Spindle for a robot's arm and neck joints: one servo turns it, and it carries the next.

- Datum: the mounting plate's face, z along the spindle.
- Drive: a flat dog 15 × 22 mm, top at z 5.5, screw heads up to z 8. The dog must not be pushed sideways.
- Two 25 × 37 × 7 mm bearings with a spacer fill z 17 to 38. Inner rings are 28.8 mm outside; the fixed cup ends at z 38.
- Next servo: 20 mm thick, 36 wide, its near end at z 47, M3 side threads at z 56, 9.5 mm either side of the axis.
- A cover 46 mm outside wraps the head and takes one M3 screw at z 63, 9.5 mm to one side of the axis.
- Up to three thin leads enter from the side below z 14 and run on to the servo or past it, plugs already fitted.
- Loads: 5 N m of drive; 20 N sideways, 273 mm beyond the outer bearing.
- 360 a year.

Bearings, drive and servo share one axis, so this is a 6061 bar part: journal turned first, then the head, with slots milled last.

The journal is 25 mm with an 18 mm bore for the leads. Bending at the outer bearing is 20 × 0.273 = 5.5 N m, or 5 MPa on that section. A 28 mm collar touches only the inner ring, and a circlip groove at z 17 closes the stack.

The foot has a slot 15.2 mm wide. With 0.2 mm of play it floats on the dog, which passes on torque and no side load. It runs up to z 14, so the leads slip in above the screw heads.

The head is 40 mm round, flattened to 30, with a 20.1 mm gap for the servo. Its two cheeks are 5 mm thick and take the servo's four screws. An 8 mm slot in each cheek is open at the end, so leads are laid in rather than threaded through. Each cheek has a tapped hole for the cover.

The part in FreeCAD (millimetres):

```python
"""Spindle. A slot in its foot floats on the servo's dog; its head is a clevis, in which the next servo is bolted."""

import FreeCAD as App
import Part
from FreeCAD import Vector


def pair(x, *rest):
    return [(-x, *rest), (x, *rest)]


def both_sides(half):
    """A symmetric outline from its right half."""
    return half + [(-x, y) for x, y in half[::-1] if x]


CLEAR = {2.2: 2.5, 2.5: 2.9, 2.9: 3.4, 3: 3.4, 4: 4.5, 5: 5.5, 6: 6.6}  # ISO 273, medium
LEAD_IN = 0.5
CIRCLIPS = {10: (9.6, 1, 1.8, 3.3), 20: (19, 1.2, 2.6, 4), 25: (23.9, 1.2, 3, 4.4)}  # DIN 471: groove, thickness, back, lug
SERVO_L = 40
SERVO_W = 20
SERVO_END = 10
SIDE_BOLT_X = 9.5
SIDE_BOLT_BACK = 21
CUP_L = 38
CUP_SPAN = 21
SPINDLE_D, SPINDLE_BORE, SPINDLE_HEAD, SPINDLE_END, SPINDLE_L, CLEVIS_W = 25, 18, 40, 2, 67, 30
DOG_W = 15
DOG_PLAY = 0.2
DOG_SLOT_Z = 14
LEAD_SLOT = 8
LEAD_SLOT_Z = 41
HINGE = 77
COVER_SCREW_Z = -14


def slab(x=(-500, 500), y=(-500, 500), z=(-100, 1500)):
    return Part.makeBox(abs(x[1] - x[0]), abs(y[1] - y[0]), abs(z[1] - z[0]), Vector(min(x), min(y), min(z)))


def prism(outline, low, high):
    """An outline of (y, z), extruded along x from low to high."""
    points = [Vector(low, y, z) for y, z in outline]
    return Part.Face(Part.makePolygon(points + points[:1])).extrude(Vector(high - low, 0, 0))


def pegs(places, d, depth):
    """Cylinders that run depth in from each place on the clevis walls, towards its middle."""
    return [Part.makeCylinder(d / 2, depth, Vector(x, y, z), Vector(0, -y, 0)) for x, y, z in places]


def turned(profile):
    """The solid of revolution of an outline of (diameter, z)."""
    points = [Vector(d / 2, 0, z) for d, z in profile]
    return Part.Face(Part.makePolygon(points + points[:1])).revolve(Vector(0, 0, 0), Vector(0, 0, 1), 360)


def groove_under(d, z):
    """The outline of a DIN 471 groove whose upper flank lies at z."""
    floor, thick, *_ = CIRCLIPS[d]
    return [(d, z - thick - 0.1), (floor, z - thick - 0.1), (floor, z), (d, z)]


def flats(across, low, high):
    return [slab(y=(side * across / 2, side * across), z=(low, high)) for side in (-1, 1)]


CUP_LOW = CUP_L - CUP_SPAN
SPINDLE_COLLAR = 28
CLEVIS_FLOOR = HINGE + SERVO_END - SERVO_L
CLEVIS_GAP = SERVO_W + 0.1


def spindle_blank():
    head = CUP_L + 1
    # journal 25 h6
    return turned([(SPINDLE_BORE, SPINDLE_END), (SPINDLE_D - 1, SPINDLE_END), (SPINDLE_D, SPINDLE_END + 0.5), *groove_under(SPINDLE_D, CUP_LOW), (SPINDLE_D, CUP_L), (SPINDLE_COLLAR, CUP_L),
                   (SPINDLE_COLLAR, head), (SPINDLE_HEAD, head), (SPINDLE_HEAD, SPINDLE_L - 0.5), (SPINDLE_HEAD - 1, SPINDLE_L), (SPINDLE_BORE, SPINDLE_L)])


def clevis_bolts(z):
    return [place for side in (-1, 1) for place in pair(SIDE_BOLT_X, side * CLEVIS_W / 2, z)]


slot, gap = (DOG_W + DOG_PLAY) / 2, CLEVIS_GAP / 2
spindle = spindle_blank()
spindle = spindle.cut(prism(both_sides([(slot + LEAD_IN, SPINDLE_END), (slot, SPINDLE_END + LEAD_IN), (slot, DOG_SLOT_Z)]), -SPINDLE_HEAD, SPINDLE_HEAD))
spindle = spindle.cut(prism(both_sides([(gap, CLEVIS_FLOOR), (gap, SPINDLE_L - LEAD_IN), (gap + LEAD_IN, SPINDLE_L)]), -SPINDLE_HEAD, SPINDLE_HEAD))
spindle = spindle.cut(flats(CLEVIS_W, CLEVIS_FLOOR, SPINDLE_L))
spindle = spindle.cut(slab((-LEAD_SLOT / 2, LEAD_SLOT / 2), z=(LEAD_SLOT_Z, SPINDLE_L)))
spindle = spindle.cut(pegs(clevis_bolts(HINGE - SIDE_BOLT_BACK), CLEAR[3], CLEVIS_W / 2 - gap))
spindle = spindle.cut(pegs(clevis_bolts(HINGE + COVER_SCREW_Z)[::3], 3, CLEVIS_W / 2 - gap))

result = spindle.removeSplitter()
Part.show(result)
```
